We need a cover for the electronics on the deck of a camera quadcopter, 1,000 a year. Datum: centre of the deck's upper face, z up, nose toward -y.

It is screwed to four posts with M2.5 threads. Their tops are at (±96, 0, 6) and (±15, 149.5, 12). Boards and leads stand up to 20 mm high within x ±20, from y = -100 to 20. The deck ends at x = ±104 on the sides and y = -149 at the nose.

Below the deck is an open bay 33 mm high. Screen it at the nose and at both sides, down to about z = -30, and leave it open at the corners, where the arms are. Four hand knobs at (±72.8, ±72.8) sweep a radius of 13 mm and must stay free.

It sees sun, drizzle and propeller wash, and comes off for every battery or wiring job. Keep it light, and cheap to tool.

The cover is a large, thin shell with no load but air and handling, and 1,000 a year do not pay for an injection mould of this size. I vacuum form it from ASA, which stands sunlight, with a wall of 1 mm.

Forming wants one open shape without undercuts, so the hump over the boards, the side wings and the tail all widen downward. The sheet reaches the posts through four dimples with 20 degree sides. Their floors lie on the post tops, at 6 and 12 mm, so the screws pull on supported material. The 3.2 mm holes leave 0.7 mm for scatter in forming and trimming.

The edge is trimmed 2 mm above the deck, except for two kinds of skirt that run down to z = -33: one at the nose, 100 mm wide, and one on each side, 52 mm wide. The outline draws in beside the knobs.

The part in FreeCAD (millimetres):

```python
"""Canopy."""

import math

import FreeCAD as App
import Part
from FreeCAD import Vector

SIDE_POST, TAIL_POST = (96, 0), (15, 149.5)
CANOPY_WALL, CANOPY_EDGE_R, CANOPY_BASE_Z = 1, 5, -51  # its heights count from the deck's upper face
CANOPY_RIM_Z, CANOPY_TRIM_Z = -33, 2
NOSE_SKIRT_X, WING_SKIRT_Y = 50, 26
SIDE_POST_H, TAIL_POST_H = 6, 12
DIMPLE_R, DIMPLE_DRAFT, DIMPLE_HOLE, DIMPLE_FLOOR = 3.4, 20, 3.2, 1.3
CANOPY_ROWS = [  # guide points of each section: ridge (y, z), flank, foot of the hump, outer edge of the canopy's top, hem (x, y)
    ((-177, -51), (22, -170, -51), (40, -163, -51), (46, -159, -51), (47, -158)),
    ((-173, -23), (22, -166, -24), (40, -158, -27), (50, -148, -31), (53, -150)),
    ((-163, 0), (21, -157, -1), (38, -150, -4), (50, -144, -7), (56, -143)),
    ((-149, 14), (20, -144, 12), (38, -139, 8), (52, -137, 4), (60, -137)),
    ((-133, 23), (21, -129, 20), (40, -125, 11), (58, -124, 8), (64, -127)),
    ((-117, 29), (22, -114, 25), (41, -112, 12), (67, -112, 7), (72, -115)),
    ((-104, 32), (22, -103, 28), (41, -103, 13), (72, -105, 7), (78, -105)),
    ((-94, 34), (22, -94, 29), (40, -94, 14), (67, -97, 8), (71, -94)),
    ((-77, 36), (21, -77, 30), (38, -77, 15), (51, -76, 13), (55, -73)),
    ((-65, 37), (21, -66, 30), (35, -66, 16), (43, -65, 15), (49, -66)),
    ((-54, 37), (20, -54, 30), (36, -54, 17), (54, -58, 14), (57, -62)),
    ((-36, 37), (19, -36, 29), (35, -36, 17), (80, -41, 12), (83, -45)),
    ((-18, 36), (17, -18, 28), (33, -18, 18), (104, -20, 9), (108, -24)),
    ((-8, 35), (16, -8, 28), (32, -8, 18), (112, -13, 8), (117, -16)),
    ((4, 34), (15, 4, 27), (30, 4, 18), (112, -1, 8), (118, -1)),
    ((16, 33), (13, 15, 26), (29, 14, 18), (111, 11, 8), (116, 14)),
    ((30, 32), (12, 27, 25), (28, 25, 18), (104, 18, 9), (108, 22)),
    ((52, 31), (9, 44, 23), (27, 40, 18), (83, 36, 11), (86, 40)),
    ((76, 28), (9, 58, 21), (29, 49, 18), (69, 47, 13), (72, 51)),
    ((88, 15), (13, 67, 14), (31, 52, 17), (62, 53, 13), (65, 57)),
    ((105, 15), (15, 76, 14), (32, 55, 17), (55, 59, 14), (58, 63)),
    ((110, 19), (16, 81, 19), (33, 60, 17), (45, 66, 15), (51, 68)),
    ((114, 19), (17, 90, 19), (33, 77, 17), (52, 78, 13), (56, 76)),
    ((120, 19), (17, 103, 18), (32, 97, 15), (61, 97, 10), (65, 95)),
    ((126, 18), (17, 114, 18), (31, 109, 14), (64, 105, 9), (69, 105)),
    ((134, 18), (17, 125, 18), (30, 121, 13), (58, 116, 9), (62, 119)),
    ((150, 17), (17, 148, 17), (27, 147, 12), (39, 148, 9), (44, 151)),
    ((166, 16), (14, 171, 17), (21, 171, 15), (26, 171, 11), (31, 173)),
    ((178, 15), (11, 186, 17), (16, 187, 16), (19, 185, 11), (25, 185)),
    ((181, 7), (11, 190, 7), (16, 191, 6), (19, 189, 3), (23, 191)),
    ((186, -51), (11, 195, -51), (17, 196, -51), (20, 195, -51), (21, 194)),
]


def both_sides(points):
    """The points and their images across x = 0."""
    return [(s * p[0], *p[1:]) for p in points for s in ((1, -1) if p[0] else (1,))]


def closed_across_x(half):
    """A closed outline from its half on +x."""
    return [*half, *[(-x, y) for x, y in reversed(half) if x]]


def between(a, b, share):
    return a + (b - a) * share


DIMPLES = [(*spot, height) for post, height in ((SIDE_POST, SIDE_POST_H), (TAIL_POST, TAIL_POST_H)) for spot in both_sides([post])]


def canopy_net(wall):
    """The guide points of the whole skin, set in by wall."""
    net = []
    for ridge, flank, foot, edge, hem in CANOPY_ROWS:
        ridge, flank, foot, edge, hem = Vector(0, *ridge), Vector(*flank), Vector(*foot), Vector(*edge), Vector(*hem, CANOPY_BASE_Z)
        near = lambda a, b, r: between(a, b, min(r / (b - a).Length, 0.4))
        half = [near(ridge, flank, 1.5), near(ridge, flank, 4), flank, foot, near(foot, edge, 7), near(edge, foot, CANOPY_EDGE_R), edge, near(edge, hem, CANOPY_EDGE_R), hem]
        net.append([Vector(-p.x, p.y, p.z) for p in reversed(half)] + half)
    if not wall:
        return net
    rows, columns = len(net), len(net[0])

    def inward(i, j):
        i, j = min(max(i, 1), rows - 2), min(max(j, 1), columns - 2)
        across, along = ([(net[i][j] - a).normalize(), (b - net[i][j]).normalize()] for a, b in ((net[i][j - 1], net[i][j + 1]), (net[i - 1][j], net[i + 1][j])))
        mitre = min(2 / (across[0] + across[1]).Length, 1.3)
        return (along[0] + along[1]).cross(across[0] + across[1]).normalize() * mitre

    moved = [[p + inward(i, j) * wall for j, p in enumerate(row)] for i, row in enumerate(net)]
    return [[Vector(q.x, q.y, p.z if p.z == CANOPY_BASE_Z else q.z) for p, q in zip(*pair)] for pair in zip(net, moved)]


def spans(points):
    """The parabolic arcs (three guide points each) of the smooth curve along a polygon."""
    joints = [points[0], *[(a + b) * 0.5 for a, b in zip(points[1:-2], points[2:-1])], points[-1]]
    return list(zip(joints, points[1:-1], joints[1:]))


def bezier_face(arcs):
    """The face of a Bezier surface with three by three poles."""
    surface = Part.BezierSurface()
    surface.increase(2, 2)
    for i, arc in enumerate(arcs, 1):
        for j, pole in enumerate(arc, 1):
            surface.setPole(i, j, pole)
    return surface.toShape()


def canopy_body(wall=0):
    """The solid under the canopy's outer skin, or under its inner one."""
    rows = [spans(row) for row in canopy_net(wall)]
    patches = []
    for k in range(len(rows[0])):
        columns = [spans([row[k][n] for row in rows]) for n in range(3)]
        patches += [bezier_face(arcs) for arcs in zip(*columns)]
    hem = [e for patch in patches for e in patch.Edges if abs(e.CenterOfMass.z - CANOPY_BASE_Z) < 1e-6]
    base = Part.Face(Part.Wire(Part.sortEdges(hem)[0]))
    body = Part.Solid(Part.Shell([*patches, base]))
    depth = 12
    radius = DIMPLE_R + wall * 0.4
    top_radius = radius + depth * math.tan(math.radians(DIMPLE_DRAFT))
    for x, y, z in DIMPLES:
        floor = z if wall else z + DIMPLE_FLOOR
        body = body.cut(Part.makeCone(radius, top_radius, depth, Vector(x, y, floor)))
    return body


def canopy_cutaway():
    """The plan of what is trimmed to 2 mm above the deck: all but the skirts of the nose and the wings."""
    far = 250
    points = closed_across_x([(NOSE_SKIRT_X, -120), (NOSE_SKIRT_X, -far), (far, -far), (far, -WING_SKIRT_Y), (NOSE_SKIRT_X, -WING_SKIRT_Y), (NOSE_SKIRT_X, WING_SKIRT_Y),
                              (far, WING_SKIRT_Y), (far, far)])
    return Part.Face(Part.makePolygon([Vector(x, y, CANOPY_BASE_Z) for x, y in [*points, points[0]]]))


canopy = canopy_body().common(Part.makeBox(600, 600, 200, Vector(-300, -300, CANOPY_RIM_Z)))
canopy = canopy.cut(canopy_body(CANOPY_WALL))
canopy = canopy.cut(canopy_cutaway().extrude(Vector(0, 0, CANOPY_TRIM_Z - CANOPY_BASE_Z)))
for x, y, z in DIMPLES:
    canopy = canopy.cut(Part.makeCylinder(DIMPLE_HOLE / 2, 3, Vector(x, y, z - 1)))

result = canopy
Part.show(result)
```
